400 a year: the rod that joins the air piston of a vacuum gate valve to the end piece of its bellows. It runs inside the bellows, on the air side.

Heights are from the end piece's top, where the rod stands. The end piece has a blind M8 thread, 12 mm deep. The piston's underside sits at 100.2 mm. Its web is 6 mm thick with an 8.1 mm hole, and an M8 nut 6.8 mm high goes on top. At the underside the hole widens to 10.4 mm, 2.1 mm deep, for an 8 x 1.5 mm O-ring that seals on the rod's upper stud. Between end piece and piston the rod slides through a bush of 14 mm bore, which closes by 0.03 mm as it is pressed in, and an O-ring for a 14 mm rod. The bellows around it has a 15 mm bore and relies on the rod to keep its folds in line.

At 7 bar the piston pushes with up to 3.09 kN and pulls with 2.97 kN, over a 49 mm stroke and for 40,000 cycles. The nut is tightened when the bellows is already welded on, and the bellows must not be twisted. The lower end reaches 200 °C in the bake.

The rod carries the piston's force, runs in a seal and steadies the bellows. It is turned from 304, which won't rust in the seal, and its shank is ground.

The shank is 13.92 mm thick. That gives 0.05 mm of play in the pressed-in bush and leaves 0.54 mm all round inside the bellows, so the folds can't buckle sideways. Its length of 100.2 mm sets the piston's height. Both ends step down to M8, and the shoulders carry the push. In the relief under the lower shoulder, 6.2 mm across, the pull gives 2,970 / 30.2 mm² = 98 MPa.

The upper stud is 14.5 mm long, enough for web and nut with 1.7 mm to spare. Its thread starts 3.5 mm above the shoulder, since the piston's O-ring needs a plain 8 mm foot to seal on. A 4 mm hexagon socket in its end takes a key that holds the rod while the nut is turned. Without it, the torque would go into the bellows. A small taper at the top of the shank leads it into the O-ring.

CAD program (OpenSCAD, mm):

```openscad
// Stem. M8 into the end piece, tightened before the bellows goes on. A key in its socket holds it while the piston's nut is turned.

$fn = 96;
eps = 0.01;

BODY_TOP = 535;
GASKET_T = 1.21;
BONNET_T = 17;
BONNET_Z = BODY_TOP + GASKET_T;
DRIVE_X = 40;
NECK_H = 26;
NECK_Z = BONNET_Z + BONNET_T;
END_DISC_T = 4;
END_BOSS_H = 15;
END_EYE = 11;
STEM_D = 14;
STEM_STUD = 10;
STEM_SOCKET = [4, 4, 6];  // socket: across flats, depth, depth of its pilot hole
BUSH_PLAY = 0.08;
PIVOT = [75, 521];
LEVER_L = 176;
CRANK_L = 39;
CRANK_ANGLE = 39;
LONG_LINK = 110.2;
SHORT_LINK = 42;
LEVER_OPEN = 179.5;
GATE_Z = 223;
LUG_Z = 128;
BASE_T = 14;
CYL_H = 145.5;
COVER_PAD = 6;
PISTON_T = 15;
STEM_TOP = 14.5;
BASE_Z = NECK_Z + NECK_H;
CYL_Z = BASE_Z + BASE_T;
COVER_Z = CYL_Z + CYL_H;

function polar(centre, radius, angle) = centre + radius * [cos(angle), sin(angle)];

function heading(a, b) = atan2(b[1] - a[1], b[0] - a[0]);

// The lever's direction when the carriage's middle stands at that height.
function lever_angle(gate_z) =
    let (lug = [0, gate_z + LUG_Z], span = norm(lug - PIVOT))
    (heading(PIVOT, lug) + 360) % 360
        - acos((pow(LEVER_L, 2) + pow(span, 2) - pow(LONG_LINK, 2)) / (2 * LEVER_L * span));

// The pin (x, z) in the eye of the end piece, below the stem.
function stem_eye(angle) =
    let (crank = polar(PIVOT, CRANK_L, angle - CRANK_ANGLE))
    [DRIVE_X, crank[1] + sqrt(pow(SHORT_LINK, 2) - pow(crank[0] - DRIVE_X, 2))];

LEVER_NOW = lever_angle(GATE_Z);
EYE = stem_eye(LEVER_NOW);
TO_OPEN = stem_eye(LEVER_OPEN)[1] - EYE[1];
PISTON_Z = COVER_Z - COVER_PAD - PISTON_T - TO_OPEN;
END_Z = EYE[1] + END_EYE + END_DISC_T;
STEM_L = PISTON_Z - END_Z - END_BOSS_H;

r = (STEM_D - BUSH_PLAY) / 2;
top = STEM_L + STEM_TOP;
flats = STEM_SOCKET[0];
deep = STEM_SOCKET[1];
pilot = STEM_SOCKET[2];

module stem() {
    difference() {
        rotate_extrude()
            polygon([
                [0, -STEM_STUD], [3.2, -STEM_STUD], [4, 0.8 - STEM_STUD], [4, -2], [3.1, -2], [3.1, 0],
                [r, 0], [r, STEM_L - 1], [r - 0.3, STEM_L], [4, STEM_L], [4, top - 0.8], [3.2, top], [0, top]
            ]);

        // pilot hole
        translate([0, 0, top - pilot])
            cylinder(r = flats / 2 + 0.05, h = pilot + eps);

        // hexagon socket
        translate([0, 0, top - deep])
            cylinder(r = flats / 2 / cos(30), h = deep + eps, $fn = 6);
    }
}

stem();
```
